- Leads process gas to a heated pressure cell and carries the gauge's body. 3,000 a year.
- Datum: underside of the body, heights upward, on the axis.
- Lower end at -13.5: butts on a fitting, 10.2 bore, whose 0.5 mm long cuff, bored 12.75, wraps it.
- Upper end: the cell's stub, 4.9 outside, 3.3 bore, ends at 30.
- A particle trap, 9.5 across and 19.4 long, comes from below and stops at 21.5. Its three spring tabs end at -9.8 and spread to 10.5 when free; a pull with pliers must free them.
- A heater block has a 12.75 bore from 7 up, and a pocket 13.1 × 17 with its floor at 20.5. A plate presses down at 23.5. The tube mustn't turn in it.
- 100 N sideways at 110; chlorine, plasma, 2 bar.

Both ends are welded for vacuum and the gas is corrosive, so this is 316L, turned from bar in one piece with its collar.

The outside is 12.7 mm. With the 10.2 mm bore at the lower end the section modulus is 117 mm³, and the push gives 100 × 124 / 117 = 106 MPa at the weld, below the 170 MPa yield.

A 16 mm collar, 3 mm high, sits in the block's pocket. Flats 13 mm apart are milled on it and stop it turning.

Inside, a 9.6 mm bore guides the trap with 0.05 mm a side and closes in a cone at 21.5 as its stop. Lower down a 9.6 mm land, reached over a lead-in, is backed by a 10.2 mm groove. The tabs spring out there. The land's 45° flank holds them, yet cams them in when pulled.

The neck is 5.7 mm with a 3.3 mm bore. Its last 0.5 mm is opened to 4.95 as a cuff that centres the stub and melts into the weld.

The model, in FreeCAD:

```python
"""Tube. Origin where it leaves the body."""

from math import radians, tan

import FreeCAD as App
import Part
from FreeCAD import Vector

BODY_D = 82
BODY_H = 110.4
TUBE_D = 12.7
TUBE_BORE = 10.2
WELD_Z = -13.5
CUFF_H, CUFF_PLAY = 0.5, 0.05  # at each butt weld an outer cuff centres the two ends and melts into the bead
COLLAR_D, COLLAR_AF, COLLAR_H, COLLAR_Z, NECK_D, NECK_Z, BORE_Z = 16, 13, 3, 20.5, 5.7, 30, 21.5
SEAT_BORE, LEAD_IN_Z, LEAD_IN_L, LAND_Z, GROOVE_Z = 9.6, -12, 1, -10.2, -1  # the trap's seat is narrower than the bore at the weld
STUB_D = 4.9
STUB_BORE = 3.3


def lean(height, angle):
    return height * tan(radians(angle))


def section(*corners):
    """Half section of a round piece, from (diameter, z) corners."""
    points = [Vector(d / 2, 0, z) for d, z in corners]
    return Part.Face(Part.makePolygon(points + points[:1]))


def tube_way():
    """The bore from the weld on: a lead-in, a land, and a groove whose 45 degree flank catches the trap's tabs."""
    flank = (TUBE_BORE - SEAT_BORE) / 2
    return [(TUBE_BORE, WELD_Z), (TUBE_BORE, LEAD_IN_Z), (SEAT_BORE, LEAD_IN_Z + LEAD_IN_L), (SEAT_BORE, LAND_Z), (TUBE_BORE, LAND_Z + flank),
            (TUBE_BORE, GROOVE_Z - LEAD_IN_L), (SEAT_BORE, GROOVE_Z)]


top, end = COLLAR_Z + COLLAR_H, NECK_Z + CUFF_H
profile = section(*tube_way(), (SEAT_BORE, BORE_Z), (STUB_BORE, BORE_Z + lean((SEAT_BORE - STUB_BORE) / 2, 20)), (STUB_BORE, end), (NECK_D, end),
                  (NECK_D, top), (COLLAR_D, top), (COLLAR_D, COLLAR_Z), (TUBE_D, COLLAR_Z), (TUBE_D, WELD_Z))
tube = profile.revolve(Vector(0, 0, 0), Vector(0, 0, 1), 360)
tube = tube.cut(Part.makeCylinder((STUB_D + CUFF_PLAY) / 2, 2 * CUFF_H, Vector(0, 0, NECK_Z)))
tube = tube.common(Part.makeBox(COLLAR_AF, BODY_D, BODY_H, Vector(-COLLAR_AF / 2, -BODY_D / 2, -BODY_H / 2)))  # flats on the collar

result = tube.removeSplitter()
Part.show(result)
```
